The forearm of an underwater manipulator is two parallel aluminium plates, each 8 mm thick. At the front a housing holds them 62 mm apart. This part does the same at the heel.

- Distance between the plates' inner faces: 62 mm.
- Each plate has one 6.6 mm hole here, for an M6 screw 16 mm long. The two holes are in line.
- The plates end in a radius of 31 mm about these holes, and the part must stay inside it.
- Load: up to 1 kN between the plates, pushing or pulling, when the vehicle leans sideways on a clamped jaw.
- Sea water; the plates must not corrode where they touch this part.
- We need 24 a year.

I use 6061-T6, the same alloy as the plates, and anodise it. Bright round bar of 20 mm needs no turning on its outside. It is only faced to 62 mm and tapped M6 at both ends.

The 20 mm diameter leaves about 280 mm² of face round each screw hole. An M6 screw tightened to 6 kN presses on that with about 21 MPa, so the plate's surface holds. It also stays 21 mm inside the plates' edge.

After passing the plate, 8 mm of screw is left in the thread. Tightening to 6 kN loads that thread with about 80 MPa in shear, and a pull of 1 kN adds at most 13 MPa. 6061-T6 shears at about 200 MPa, so the thread holds. The threads are 12 mm deep, so the screws never reach the bottom, and solid bar remains between the two holes.

The model, in CadQuery:

```python
"""Heel spacer."""

import cadquery as cq

WRIST_AF = 62
COARSE = {3: 0.5, 4: 0.7, 5: 0.8, 6: 1, 8: 1.25, 10: 1.5, 12: 1.75}


def tap(body, face, d, depth):
    """A tapped hole, with its drill three pitches deeper."""
    pitch = COARSE[d]
    body = body.faces(face).workplane(origin=(0, 0, 0)).hole(d, depth)
    return body.faces(face).workplane(origin=(0, 0, 0)).hole(round(d - pitch + 0.01, 1), depth + 3 * pitch)


piece = cq.Workplane("XY").circle(20 / 2).extrude(WRIST_AF / 2, both=True)
for end in ("<Z", ">Z"):
    piece = tap(piece, end, 6, 12)

result = piece
```
